- Takes the torque of a reducer to the overhung sprocket of a rubber track.
- Datum: the outer face of the chassis's side plate; z outward.
- Reducer: hollow shaft, bore 30 mm, keyway 8 mm wide, from z = -60 to about -13.
- Two ball bearings, 35 × 62 × 14, at z = -4 to 10 and 43 to 57. The housing holds their outer rings; the shaft must be located through the inner rings.
- Lip seal for 35 mm at z = 58 to 65.
- Sprocket hub: bore 30 mm, keyway 8 mm wide, z = 72 to 120, held by an 8 mm washer and one M10 × 25 bolt.
- Torque: 211 N m peak, both ways. Track pull: 4 kN across the shaft at z = 95.
- Up to 153 r/min, in mud and water outside the seal.
- 600 a year.

The bores set the diameters: 30 mm at both ends and 35 mm for bearings and seal. What remains is strength and location.

The weakest section is where the sprocket's keyway starts, 19 mm from the pull. There 76 N m of bending and 211 N m of torque give about 81 MPa combined. C45 carries that with room for shocks. It also suits the keyway: 14 kN on its flank of 4 × 32 mm is 110 MPa.

A 42 mm collar fills the 33 mm between the bearings, so both inner rings seat on it and the shaft cannot move endways. The step from 35 to 30 mm at z = 72 is the sprocket's stop. The shaft ends at z = 119, 1 mm inside the hub, so the washer clamps the hub and not the shaft.

It is turned from 45 mm bar from both ends. The keyways are milled, and the bearing seats ground to 35.01 mm for a light press. The M10 thread is 22 mm deep.

CAD program (build123d, mm):

```python
"""Drive shaft."""

import functools
from build123d import *

TRACK_Y = 375  # half the gauge
SPROCKET_HUB = (-23, 25)
DRIVE_BEARING = (35, 62, 14)
REDUCER_FLOOR = 12  # so far behind the datum the shaft steps down to 30 mm for the reducer
INNER_BEARING_Z = -4
OUTER_BEARING_Z = 43
SHAFT_END = 30
SHAFT_COLLAR = 42
SHAFT_IN = 48
SEAT_PRESS = 0.01
END_THREAD = 22
DRIVE_KEY = (8, 7, 40, 4)  # width, height, length, depth in the shaft
FRAME_Y = 280
CUT = Mode.SUBTRACT
X, Y, Z = Vector(1, 0, 0), Vector(0, 1, 0), Vector(0, 0, 1)


def at(origin, z_dir=Z, x_dir=None):
    """A place: its z axis along z_dir."""
    z_dir = Vector(z_dir)
    return Plane(origin, x_dir or (Y if abs(z_dir.normalized().X) > 0.9 else X), z_dir).location


def boss(d, start, way, length, mode=Mode.ADD):
    """A round boss, or with CUT a bore."""
    add(Solid.make_cylinder(d / 2, length, Plane(start, z_dir=way)), mode=mode)


def round_corners(sketch, radius, points):
    fillet([sketch.vertices().sort_by_distance((*p, 0))[0] for p in points], radius)


def turned(outline):
    """A solid of revolution about z from (radius, z) corners; a third number rounds its corner."""
    with BuildPart() as body:
        with BuildSketch(Plane.XZ) as section:
            Polygon(*[corner[:2] for corner in outline], align=None)
            for r, z, *rounding in outline:
                if rounding:
                    round_corners(section, *rounding, [(r, z)])
        revolve(axis=Axis.Z)
    return body.part


def keyway(key, shaft, z):
    """Cuts a round-ended keyway into the +x side of the shaft that is being built."""
    add(parallel_key(key).moved(at((shaft / 2 - key[3], 0, z), X, Z)), mode=CUT)


@functools.cache
def parallel_key(key):  # DIN 6885 A
    width, height, length, _ = key
    with BuildPart() as body:
        with BuildSketch():
            SlotOverall(length, width)
        extrude(amount=height)
    return body.part


SPROCKET_AT = TRACK_Y - FRAME_Y
SHAFT_OUT = SPROCKET_AT + SPROCKET_HUB[1] - 1
SPROCKET_KEY_Z, REDUCER_KEY_Z = SPROCKET_AT + 1, -REDUCER_FLOOR - SHAFT_IN / 2


def drive_shaft_outline():
    seat, end, inner = (DRIVE_BEARING[0] + SEAT_PRESS) / 2, SHAFT_END / 2 - 0.01, -REDUCER_FLOOR
    first, shoulder, last = inner - SHAFT_IN, SPROCKET_AT + SPROCKET_HUB[0], SHAFT_OUT
    return [(0, first), (end - 1, first), (end, first + 1), (end, inner), (seat - 0.5, inner),
            (seat, inner + 0.5), (seat, INNER_BEARING_Z + DRIVE_BEARING[2]), (SHAFT_COLLAR / 2, INNER_BEARING_Z + DRIVE_BEARING[2]),
            (SHAFT_COLLAR / 2, OUTER_BEARING_Z), (seat, OUTER_BEARING_Z), (seat, shoulder - 2),
            (seat - 0.7, shoulder), (end, shoulder), (end, last - 1), (end - 1, last), (0, last)]


with BuildPart() as shaft:
    add(turned(drive_shaft_outline()))
    keyway(DRIVE_KEY, SHAFT_END, SPROCKET_KEY_Z)
    keyway(DRIVE_KEY, SHAFT_END, REDUCER_KEY_Z)
    boss(10, (0, 0, SHAFT_OUT), -Z, END_THREAD, CUT)

result = shaft.part
```
